An indoor robot rolls on two of these tyres, 4,000 a year, over hard floors, short carpet and 4 mm door strips. Each sits on a glass-filled nylon rim 63 mm across and 17 mm wide, with a ridge 0.8 mm high round its middle, and the wheel's axis is 36 mm above the floor. It carries 63 N and pulls with up to 21 N, its rolling radius is used to measure distance, and nothing may stand out beyond the rim's sides.

Axis height and rim leave 4.5 mm of tyre, 72 mm across. I mould TPE straight over the rim: it needs no stretching or gluing by hand, and the ridge keys it against creeping sideways. The ridge is smooth all round, so against turning on the rim the tyre relies on its bond. The pull asks little of that, 24 N over some 3,400 mm², or 0.007 N/mm², but common TPE does not bond to nylon: order a grade made for moulding over glass-filled nylon.

Distance is counted from wheel turns, so the radius must not change as the wheel rolls. A closed rib, about 3 mm wide, therefore runs round the middle of the tread. On each side of it 20 grooves, 4.8 mm wide and 2 mm below the crown at the tyre's side, 4 mm wide and 1.6 mm deep at the rib, leave lugs whose edges catch a door strip and bite into carpet. The two rows are offset by half a pitch, so one side always has a lug down where the other has a gap.

Under the grooves 2.7 mm of material remains at the tyre's side, where the rim is 0.15 mm lower than at its middle, and 2.9 mm at the rib. The shoulders are bevelled by 1.2 mm, and the groove walls have 3° of draft so the lugs leave the mould cleanly.

The model, in FreeCAD:

```python
"""Tyre. The wheel's axis is z, which points outward from the inner face of the gear arm that carries the wheel; the tyre lies from z = 23 to 40."""

import math

import FreeCAD as App
import Part
from FreeCAD import Vector

TRACK, WHEEL_D, WHEEL_W, HUB_D, LUGS = 235, 72, 17, 63, 20
ARM_X = 86

ORIGIN, X_AXIS, Z_AXIS = Vector(0, 0, 0), Vector(1, 0, 0), Vector(0, 0, 1)


def spun(profile):
    """A solid turned about z from corners (r, z)."""
    points = [Vector(x, 0, z) for x, z in profile]
    section = Part.Face(Part.makePolygon(points + points[:1]))
    return section.revolve(ORIGIN, Z_AXIS, 360)


def block(x0, x1, y0, y1, z0, z1, draft):
    """A block from z0 to z1 that narrows on its way by the draft."""
    height = abs(z1 - z0)
    inset = height * math.tan(math.radians(draft))
    # A wedge narrows along y, so it is built there and then stood up along z
    solid = Part.makeWedge(x0, 0, y0, y0 + inset, x0 + inset,
                           x1, height, y1, y1 - inset, x1 - inset)
    solid.rotate(ORIGIN, X_AXIS, 90 if z1 > z0 else -90)
    solid.translate(Vector(0, 0, z0))
    return solid


WHEEL_MID = TRACK / 2 - ARM_X


def hub_rim():
    """The hub's outside, with the ridge that keys the tyre."""
    r, w0, w1 = HUB_D / 2, WHEEL_MID - WHEEL_W / 2, WHEEL_MID + WHEEL_W / 2
    return [(r - 0.15, w0), (r, WHEEL_MID - 1.2), (r + 0.8, WHEEL_MID - 0.9), (r + 0.8, WHEEL_MID + 0.9), (r, WHEEL_MID + 1.2), (r - 0.15, w1)]


rim, r = hub_rim(), WHEEL_D / 2
w0, w1 = rim[0][1], rim[-1][1]

# The tread's outer taper runs on to the outer face, where the bevel is cut next
taper = 0.15 / (w1 - 1.2 - (WHEEL_MID + 1))
r_top = r - taper * (w1 - (WHEEL_MID + 1))
tyre = spun([*rim, (r_top, w1), (r, WHEEL_MID + 1), (r, WHEEL_MID - 1), (r - 0.15, w0 + 1.2), (r - 1.2, w0)])

# Bevel through (r - 1.2, w1) and (r - 0.15, w1 - 1.2), its seam turned into a notch so that every lug keeps a single bevel face
bevel = spun([(r - 2.25, w1 + 1.2), (r + 0.9, w1 - 2.4), (r + 0.9, w1 + 1.2)])
bevel.rotate(ORIGIN, Z_AXIS, 180 / LUGS)
tyre = tyre.cut(bevel)

notches = []
for edge, inner, start in ((w0 - 0.5, WHEEL_MID - 1.5, 0), (w1 + 0.5, WHEEL_MID + 1.5, 180 / LUGS)):
    notch = block(r - 2, r + 2, -2.4, 2.4, edge, inner, draft=3)
    for i in range(LUGS):
        notches.append(notch.rotated(ORIGIN, Z_AXIS, start + i * 360 / LUGS))

result = tyre.cut(notches)
Part.show(result)
```
